- Role: it hangs on the tip of a palletizing robot's upper arm and carries the drive that turns the gripper. Datum: wrist pivot, x forward, y up, z right.
- Pivot: the arm's tip is 140 mm wide. A shaft and its sleeve, 60 mm across, pass through this part on both sides.
- Levelling rod: its pin sits at x 337, y 283, on a face at z 113. Shank 32 mm, 21 mm long, locked by an M10 screw. Force up to 12 kN.
- Drive: an upright reducer below a face at y −105, axis at x 260. Body 186 mm, flange 230 mm, twelve M8 on a 210 mm circle. Its 130 mm square motor stands above, on a lid that lies between reducer and face; the lid's dome, 182 mm across and 17 mm high, reaches up into this part. Two 8 mm dowels on the screws' circle, front and back, place the drive.
- Left: a junction box, 110 × 160 mm, at x 285, y 195, and an M6 cable clip at x 150, y −20.
- Below, at y −105: two M6 posts for the hose swivel, at x 148, z ±88, and an 8 mm gauge pin for the gripper's zero, at x 358, z 86.
- Load: 250 kg under the drive, with 1.8 kN m of twist.
- Every kilogram here loads the arm's drives. Hosed down.
- 300 a year.

Weight decides the material: the same casting in iron would weigh 2.7 times as much. I sand cast it in A356, with one core between two cheeks, and mill it from three sides.

The cheeks stand 148 mm apart, which clears both the arm's tip and the motor. They are 32 mm thick, because aluminium is soft and they carry the shaft, the rod's pull and the overhanging load. A floor about as thick joins them round the reducer's opening and swells into a 252 mm drum, so the ring of M8 screws has metal all round it.

The lid's dome ends 16 mm below the floor's top, so with a plain face water would stand that deep round the motor's foot after hosing, over the drive's grease plugs. Two grooves, 8 mm wide and 3 mm deep, therefore drain the opening. They are milled across the drive's face from the opening outward, one to the left and one to the right, each midway between two M8 screws. The water reaches them through the 2 mm gap round the dome.

The right cheek has two bevelled windows that leave struts between pivot, rod pin and drive. The left one has no windows and carries the junction box.

Behind the rod pin a boss reaches inward to z 68. It gives the M10 screw 23 mm of thread, more than twice its diameter, as aluminium threads need.

The model, in build123d:

```python
"""Wrist housing."""

import math
from typing import NamedTuple
from build123d import *

UP = (0, 1, 0)
DOWN = (0, -1, 0)
RIGHT = (0, 0, 1)
LEFT = (0, 0, -1)
PITCH = {3: 0.5, 4: 0.7, 5: 0.8, 6: 1, 8: 1.25, 10: 1.5, 12: 1.75, 16: 2, 20: 2.5, 24: 3}
DRAFT = 2  # degrees, on all castings
LEAD_IN = 0.8  # chamfer at seats and shaft ends
TOOLING_HOLE = 8.5  # holes by which castings are screwed to the machine's table


class Pad(NamedTuple):
    """A raised face of a casting that is milled flat; size is a diameter, or length and width."""
    at: tuple
    out: tuple
    size: float | tuple
    rise: float = 12


class Bore(NamedTuple):
    """A seat: steps of (diameter, depth) from its mouth inward; the first `fits` of them are finished to size, behind a lead-in of that cone angle."""
    at: tuple
    out: tuple
    steps: list
    fits: int = 1
    cone: int = 90


class Holes(NamedTuple):
    """Drilled holes; with a pitch they are tapped to the depth."""
    spots: list
    out: tuple
    d: float
    depth: float
    pitch: float = 0
    through: bool = False
    reamed: bool = False


class Reducer(NamedTuple):
    """A two-stage cycloidal reducer along z, its output face at z = 0; lengths are those of REDUCER_LEVELS times `long`."""
    flange: float
    body: float
    carrier: float
    long: float
    pin_circle: float
    pin: float
    throw: float
    crank_circle: float
    spur: float
    journal: float
    hole: float
    case_circle: float
    case_screws: int
    case_m: int
    out_circle: float
    out_spread: tuple
    out_m: int


class Motor(NamedTuple):
    """An AC servo motor along z, its flange face at z = 0; other sizes are those of the 180 frame, in proportion."""
    flange: float
    spigot: float
    circle: float
    m: int
    shaft: float
    shaft_m: int
    socket: float


def tapped(spots, out, m, depth, through=False):
    return Holes(spots, out, m, depth, PITCH[m], through)


def polar(length, angle, z=0):
    return Vector(length * math.cos(math.radians(angle)), length * math.sin(math.radians(angle)), z)


def ring(d, angles, z=0):
    """Places on a circle; a count gives them evenly, half a step off the x axis."""
    angles = [360 * (k + 0.5) / angles for k in range(angles)] if isinstance(angles, int) else angles
    return [Pos(polar(d / 2, a, z)) for a in angles]


def grid(xs, ys, z=0):
    return [Pos(x, y, z) for x in xs for y in ys]


def spots(places, on=Location()):
    return [(on * place).position for place in places]


FLIP = Rot(180, 0, 0)
UPRIGHT = Rot(-90, 0, 0)
WRIST_OUT = 260
FRONT_CORNER = polar(440, 40)
HUB_SEAL = (60, 90, 10)
WRIST_REDUCER = Reducer(230, 186, 162, 0.6, 168, 5.5, 1.1, 90, 54, 18, 16, 210, 12, 8, 124, (-18, 0, 18), 10)
REDUCER_LEVELS = dict(case=8, seal=18, bearing=36, disc=38, middle=57, top_bearing=78, hold=96, carrier=108, spur=110, spur_top=124, seat=65, flange=95, rim=120, shoulder=148, motor=180)
MAIN_MOTOR = Motor(180, 114.3, 200, 12, 35, 12, 26)
MOTOR_LEVELS = dict(shaft=-46, spigot=-7, flange=18, stator=28, stator_end=145, shield=150, brake=168, cap=205, resolver=230, power=224, signal=260, end=280)
WRIST_DOWEL = (8, 24)
HOUSING_DOWELS = ring(WRIST_REDUCER.case_circle, (0, 180))


def level(unit, name):
    return REDUCER_LEVELS[name] * unit.long if isinstance(unit, Reducer) else round(MOTOR_LEVELS[name] * unit.flange / MAIN_MOTOR.flange)


def case_ring(unit, z):
    return ring(unit.case_circle, unit.case_screws, z)


PLATE_PLANE = 214
PLATE_BOSS = 31
LINK_EYE, LINK_GAP = 30, 5  # half width of a levelling rod's eye, and the air beside it
LINK_REACH = LINK_EYE + LINK_GAP
UPPER_LINK_PLANE = PLATE_PLANE - PLATE_BOSS - LINK_REACH
WRIST_IN = 74
WRIST_SIDE = 106
WRIST_FACE = UPPER_LINK_PLANE - LINK_REACH
LINK_SHANK = (32, 21)
GAUGE_PIN, GAUGE_DEPTH = 8, 12
WRIST_GAUGE = (130, -45)
TIP_R = 69
LINK_EYE_R = 46
WRIST_BOTTOM, WRIST_FLOOR, WRIST_FLOOR_BACK, WRIST_WALL, WRIST_DRUM = -105, -72, 130, (346, 55), 252
WRIST_WINDOWS = [[(76, 62), (160, 132), (250, -24), (104, -24)], [(182, 156), (296, 256), (296, -22)]]
WINDOW_BEVEL = 6
DRAIN_GROOVE = (8, 3)  # across the drive's face, to the left and right, so that no water stands round the motor's foot: width, depth
WRIST_PIN_BOSS = (32, 68)  # inside the right cheek, it gives the link pin's screw 23 mm of thread, for 38 kN of preload: radius, inner face
WRIST_SEAT = Pos(WRIST_OUT, WRIST_BOTTOM - level(WRIST_REDUCER, "rim")) * UPRIGHT  # the reducer's output face
JUNCTION_SEAT = Pos(285, 195, -WRIST_FACE) * FLIP
JUNCTION_SCREWS = grid((-63, 63), (-35, 35))
WRIST_CLIP = Pos(150, -20, -WRIST_FACE) * FLIP
SWIVEL_POSTS = grid((-112,), (-88, 88))
SLOPE = math.tan(math.radians(DRAFT))


def barrel(at, radius, z0, z1, edge, parting=0):
    """A round boss along z with rounded rims, widest at the parting."""
    with BuildPart() as boss:
        with BuildSketch(Plane((*tuple(at)[:2], 0), x_dir=(1, 0, 0), z_dir=(0, -1, 0))) as half:
            Polygon((0, z0), (radius - SLOPE * (parting - z0), z0), (radius, parting), (radius - SLOPE * (z1 - parting), z1), (0, z1), align=None)
            fillet([v for v in half.vertices() if v.X > 1 and abs(v.Y - parting) > 0.01], edge)
        revolve(axis=Axis((*tuple(at)[:2], 0), (0, 0, 1)))
    return boss.part


def slab(outline, z0, z1, edge=0, draft=DRAFT):
    """The outline drawn from z0 to z1 with draft, its far rim rounded."""
    with BuildPart() as block:
        with BuildSketch():
            add(outline)
        extrude(amount=abs(z1 - z0), taper=draft)
        if edge:
            fillet(block.faces().sort_by(Axis.Z)[-1].edges(), edge)
        if z1 < z0:
            mirror(about=Plane.XY, mode=Mode.REPLACE)
    return Pos(0, 0, z0) * block.part


def rounded(corners, radius):
    """A polygon with rounded corners; a corner may give its own radius as a third number."""
    with BuildSketch() as outline:
        with BuildLine():
            Polyline(*[tuple(c)[:2] for c in corners], close=True)
        make_face()
        for x, y, *own in corners:
            if (own or [radius])[0]:
                fillet(outline.vertices().sort_by_distance((x, y, 0))[0], (own or [radius])[0])
    return outline.sketch


def plate_outline(length, width, radius, at=(0, 0)):
    return rounded([(at[0] + i * length / 2, at[1] + j * width / 2) for i, j in ((-1, -1), (1, -1), (1, 1), (-1, 1))], radius)


def belt(*circles):
    """The outline of a band led anticlockwise round circles (x, y, radius); a negative radius is a hollow."""
    ends = []
    for (ax, ay, ar), (bx, by, br) in zip(circles, circles[1:] + circles[:1]):
        angle = math.degrees(math.atan2(by - ay, bx - ax) - math.acos((ar - br) / math.hypot(bx - ax, by - ay)))
        ends.append((Vector(ax, ay) + polar(ar, angle), Vector(bx, by) + polar(br, angle)))
    with BuildSketch() as outline:
        with BuildLine():
            for (a, b), (c, _) in zip(ends, ends[1:] + ends[:1]):
                Line(a, b)
                TangentArc(b, c, tangent=b - a)
        make_face()
    return outline.sketch


def revolved(points):
    """A body of revolution about z from (radius, z) points."""
    with BuildPart() as body:
        with BuildSketch(Plane.XZ):
            with BuildLine():
                Polyline(*points, close=True)
            make_face()
        revolve(axis=Axis.Z)
    return body.part


def facing(at, out):
    return Location(Plane(at, x_dir=(0, 0, 1) if out[0] else (1, 0, 0), z_dir=out))


def pad_body(pad, stock=0):
    grow = SLOPE * pad.rise
    if isinstance(pad.size, tuple):
        return facing(pad.at, pad.out) * slab(plate_outline(pad.size[0] + 2 * grow, pad.size[1] + 2 * grow, 13), -pad.rise, stock)
    return facing(pad.at, pad.out) * revolved([(0, -pad.rise), (pad.size / 2 + grow, -pad.rise), (pad.size / 2 - SLOPE * stock, stock), (0, stock)])


def drill_size(holes):
    """Diameter and depth of the drilled hole: a tap drill goes three pitches beyond the thread."""
    return round(holes.d - holes.pitch - 0.3 * holes.reamed + 0.001, 1), holes.depth + (1 if holes.through else 3 * holes.pitch + 2 * holes.reamed)


def machine(cuts):
    """Takes the seats and holes of a list out of the part that is being built."""
    for cut in cuts:
        if isinstance(cut, Bore):
            mouth, lead, flare = cut.steps[0][0] / 2, LEAD_IN * bool(cut.fits), math.tan(math.radians(cut.cone / 2))
            tops = [lead / flare, *(depth for _, depth in cut.steps)]
            walls = [p for (d, depth), top in zip(cut.steps, tops) for p in ((d / 2, -top), (d / 2, -depth))]
            add(facing(cut.at, cut.out) * revolved([(0, 1), (mouth + lead + flare * bool(lead), 1), *walls, (0, -tops[-1])]), mode=Mode.SUBTRACT)
        elif isinstance(cut, Holes):
            d, deep = drill_size(cut)
            thread = [(cut.d / 2, -cut.depth), (d / 2, -cut.depth)] if d < cut.d else []
            end = [(cut.d / 2, -deep), (0, -deep)] if cut.through else [*thread, (d / 2, -deep), (0, -deep - 0.3 * d)]
            hole = revolved([(0, 1), (cut.d / 2, 1), *end])
            add([facing(at, cut.out) * hole for at in cut.spots], mode=Mode.SUBTRACT)


def pads(cuts, stock):
    return [pad_body(cut, stock) for cut in cuts if isinstance(cut, Pad)]


def prism(outline, half, edge=0):
    """A cored room of that outline, between -half and half."""
    with BuildPart() as room:
        with BuildSketch(Plane.XY.offset(-half)):
            add(outline)
        extrude(amount=2 * half)
        if edge:
            fillet([e for f in room.faces().filter_by(Plane.XY) for e in f.edges()], edge)
    return room.part


def at_side(point, z):
    """A place on a side face, and the way out of that face."""
    return (*tuple(point)[:2], z), RIGHT if z > 0 else LEFT


def pin_seat(point, z, shank=LINK_SHANK, m=10, thread=20, through=False):
    """The socket of a pressed pin, with the thread for the screw that locks it."""
    at, out = at_side(point, z)
    return [Bore(at, out, [(shank[0], shank[1] + 1)]), tapped([Vector(at) - Vector(out) * (shank[1] + 1)], out, m, thread, through)]


def gauge_hole(at, out, through=0):
    return Holes([at], out, GAUGE_PIN, through or GAUGE_DEPTH, through=bool(through), reamed=True)


def recess(outline, floor, depth, slope=1):
    """A shallow cast panel with sloping sides, from its floor outward; the depth is negative on a left face."""
    with BuildPart() as room:
        with BuildSketch(Plane.XY.offset(floor)):
            add(outline)
        with BuildSketch(Plane.XY.offset(floor + 1.5 * depth)):
            add(outline)
            offset(amount=1.5 * slope * abs(depth))
        loft(ruled=True)
    return room.part


def fork_seat(point, face, inner, d, head, side=-1):
    """Face, seat and threads for the head of a pin that passes through a fork."""
    at, out = at_side(point, side * face)
    return [Pad(at, out, head + 6), Bore(at, out, [(d, face - inner + 1)]), tapped(spots(ring(head - 18, 4), Pos(at)), out, 6, 14)]


WRIST_PIN_HEAD = 108


def clip_seats(places):
    return [*(Pad(at, LEFT, 34, 14) for at in spots(places)), *(tapped([at], LEFT, 6, 12) for at in spots(places))]


UNDER_WRIST = Pos(WRIST_OUT, WRIST_BOTTOM) * UPRIGHT
WRIST_GAUGE_AT = (UNDER_WRIST * Rot(0, 0, WRIST_GAUGE[1]) * Pos(WRIST_GAUGE[0], GAUGE_PIN)).position
WRIST_CUTS = [
    *fork_seat((0, 0), WRIST_FACE, WRIST_IN, HUB_SEAL[0], WRIST_PIN_HEAD, 1),
    *fork_seat((0, 0), WRIST_FACE, WRIST_IN, HUB_SEAL[0], WRIST_PIN_HEAD)[:2],
    Pad(*at_side(FRONT_CORNER, WRIST_FACE), 72), *pin_seat(FRONT_CORNER, WRIST_FACE, thread=WRIST_FACE - WRIST_PIN_BOSS[1] - LINK_SHANK[1] - 1, through=True),
    Pad(JUNCTION_SEAT.position, LEFT, (144, 100)), tapped(spots(JUNCTION_SCREWS, JUNCTION_SEAT), LEFT, 6, 14), *clip_seats([WRIST_CLIP]),
    Pad((WRIST_OUT, WRIST_BOTTOM, 0), DOWN, WRIST_REDUCER.flange + 4),
    Bore((WRIST_OUT, WRIST_BOTTOM, 0), DOWN, [(WRIST_REDUCER.body, WRIST_FLOOR - WRIST_BOTTOM + 6)], 0),
    tapped(spots(case_ring(WRIST_REDUCER, level(WRIST_REDUCER, "rim")), WRIST_SEAT), DOWN, 8, 20),
    *[Pad((WRIST_OUT + at.X, WRIST_BOTTOM, at.Y), DOWN, 24) for at in spots(SWIVEL_POSTS)],
    tapped([(WRIST_OUT + at.X, WRIST_BOTTOM, at.Y) for at in spots(SWIVEL_POSTS)], DOWN, 6, 14),
    Holes(spots(HOUSING_DOWELS, UNDER_WRIST), DOWN, WRIST_DOWEL[0], WRIST_DOWEL[1] / 2 + 1, reamed=True),
    Pad(WRIST_GAUGE_AT, DOWN, 24), gauge_hole(WRIST_GAUGE_AT, DOWN),
]
WRIST_TOOLING = [(100, 58), (118, -5), (160, 108), (228, -8), (284, 100)]
WRIST_JIG_HOLES = [Holes([(x, y, -WRIST_SIDE) for x, y in WRIST_TOOLING], LEFT, TOOLING_HOLE, WRIST_SIDE - WRIST_IN, through=True)]


def wrist_skin(stock=0):
    outline = belt((0, 0, TIP_R + 3), (62, -59, 40), (348, -75, 24), (FRONT_CORNER.X, FRONT_CORNER.Y, LINK_EYE_R + 4), (215, 232, 52))
    with BuildPart() as skin:
        add([slab(outline, 0, z, 10) for z in (WRIST_SIDE, -WRIST_SIDE)])
        add([recess(rounded(corners, 12), WRIST_SIDE - WINDOW_BEVEL, WINDOW_BEVEL) for corners in WRIST_WINDOWS], mode=Mode.SUBTRACT)
        with BuildSketch() as drum:
            Polygon((WRIST_OUT, WRIST_BOTTOM + 4), (WRIST_OUT + WRIST_DRUM / 2, WRIST_BOTTOM + 4), (WRIST_OUT + WRIST_DRUM / 2, WRIST_FLOOR + 6), (WRIST_OUT + 90, WRIST_FLOOR + 36), (WRIST_OUT, WRIST_FLOOR + 36), align=None)
            fillet(drum.vertices().group_by(Axis.X)[-1], 6)
        revolve(axis=Axis((WRIST_OUT, 0, 0), UP))
        add(pads(WRIST_CUTS, stock))
    return skin.part


def wrist_rooms():
    """The room between the cheeks, for the arm's tip and the motor, and the right cheek's two windows."""
    x, y = WRIST_WALL
    between = rounded([(-100, -125), (WRIST_FLOOR_BACK, -125), (WRIST_FLOOR_BACK, WRIST_FLOOR), (x, WRIST_FLOOR), (x, y), (410, y), (410, 360), (-100, 360)], 8)
    boss = barrel(FRONT_CORNER, *WRIST_PIN_BOSS, WRIST_SIDE, 6, WRIST_IN + 10)
    return [prism(between, WRIST_IN) - boss, *(Pos(0, 0, WRIST_SIDE - 12) * prism(rounded(corners, 12), 30) for corners in WRIST_WINDOWS)]


with BuildPart() as housing:
    add(wrist_skin())
    for room in wrist_rooms():
        add(room, mode=Mode.SUBTRACT)
    machine(WRIST_CUTS + WRIST_JIG_HOLES)
    with Locations((WRIST_OUT, WRIST_BOTTOM, 0)):  # one cut makes both grooves, as the opening lies between them
        Box(DRAIN_GROOVE[0], 2 * DRAIN_GROOVE[1], WRIST_DRUM, mode=Mode.SUBTRACT)

result = housing.part
```
